Between a small stepper motor and the rest of a printer's feed train sits a gear that takes the first reduction and hands it on. It turns on a fixed 2.5 mm steel pin, with 5.0 mm between the frame's face and the pin's head. The motor's 12-tooth acetal pinion, module 0.5 with profile shift +0.3, is 13.25 away and lies 0.2 to 2.6 from the frame; a 48-tooth acetal wheel, shift -0.3, is 15 away and lies 3.1 to 4.8 from it, give or take 0.2 of end play. From motor to that wheel the speed must fall 13.67 times. The motor gives 3.5 N mm at up to 2,400 rpm. There is no service oiling, and 50,000 are made a year.

The centre distances settle the teeth. At module 0.5, 13.25 mm is 53 teeth, so 41 face the motor's 12; 15 mm is 60 teeth, so 12 face the 48. Then 41/12 x 48/12 = 13.67, as asked.

Both rows are one moulding, 4.6 long, which leaves 0.4 of end play. The 41-tooth row is 2.4 wide and lies 0.5 from the 48-tooth wheel that passes beside it. Both gears can float 0.2 toward each other, so at worst 0.1 is left.

Twelve teeth would be undercut at the root, so that row is shifted +0.3, and the large row -0.3 to suit its mate. This also leaves 1.2 of wall round the 2.65 bore. The small row carries 3.5 x 41/12 / 3 = 4 N on 1.7 of shared width: 4 / (1.7 x 0.5 x 0.3) = 16 MPa. With this gear against the frame and the wheel's against its pin's head, only 1.3 is shared: 4 / (1.3 x 0.5 x 0.3) = 20.5 MPa.

Both mates are acetal, so this gear is nylon, PA6; unlike plastics wear less when they run dry.

The part in FreeCAD (millimetres):

```python
"""First gear. z = 0 is its end toward the frame, 0.2 from the frame's face."""

import math

import FreeCAD as App
import Part
from FreeCAD import Vector


def toward(point, distance, angle):
    return point + Vector(distance * math.cos(math.radians(angle)), distance * math.sin(math.radians(angle)), 0)


MODULE, SHIFT, BACKLASH = 0.5, 0.3, 0.12
PINION = 12
FIRST = 41
INNER_W = 2.4
GEAR_W = 4.6
POST_D = 2.5


def teeth_plan(teeth, shift, z):
    """Involute teeth of 20 degrees, one centred on +x."""
    pitch, pressure = MODULE * teeth / 2, math.radians(20)
    base, root, tip = pitch * math.cos(pressure), pitch - MODULE * (1.25 - shift), pitch + MODULE * (1 + shift)
    involute = lambda a: math.tan(a) - a
    at_base = (MODULE * (math.pi / 2 + 2 * shift * math.tan(pressure)) - BACKLASH / 2) / (2 * pitch) + involute(pressure)
    point = lambda r, side, k: toward(Vector(0, 0, z), r, 360 * k / teeth + side * math.degrees(at_base - involute(math.acos(min(base / r, 1)))))
    middle = (root + tip) / 2
    edges = []
    for k in range(teeth):
        edges += [
            Part.LineSegment(point(root, 1, k - 1), point(root, -1, k)).toShape(),
            Part.Arc(point(root, -1, k), point(middle, -1, k), point(tip, -1, k)).toShape(),
            Part.LineSegment(point(tip, -1, k), point(tip, 1, k)).toShape(),
            Part.Arc(point(tip, 1, k), point(middle, 1, k), point(root, 1, k)).toShape(),
        ]
    return Part.Face(Part.Wire(edges))


bore = POST_D + 0.15

wheel = teeth_plan(FIRST, -SHIFT, 0).extrude(Vector(0, 0, INNER_W))
pinion = teeth_plan(PINION, SHIFT, INNER_W).extrude(Vector(0, 0, GEAR_W - INNER_W))
hole = Part.makeCylinder(bore / 2, GEAR_W)

result = wheel.fuse(pinion).cut(hole)
Part.show(result)
```
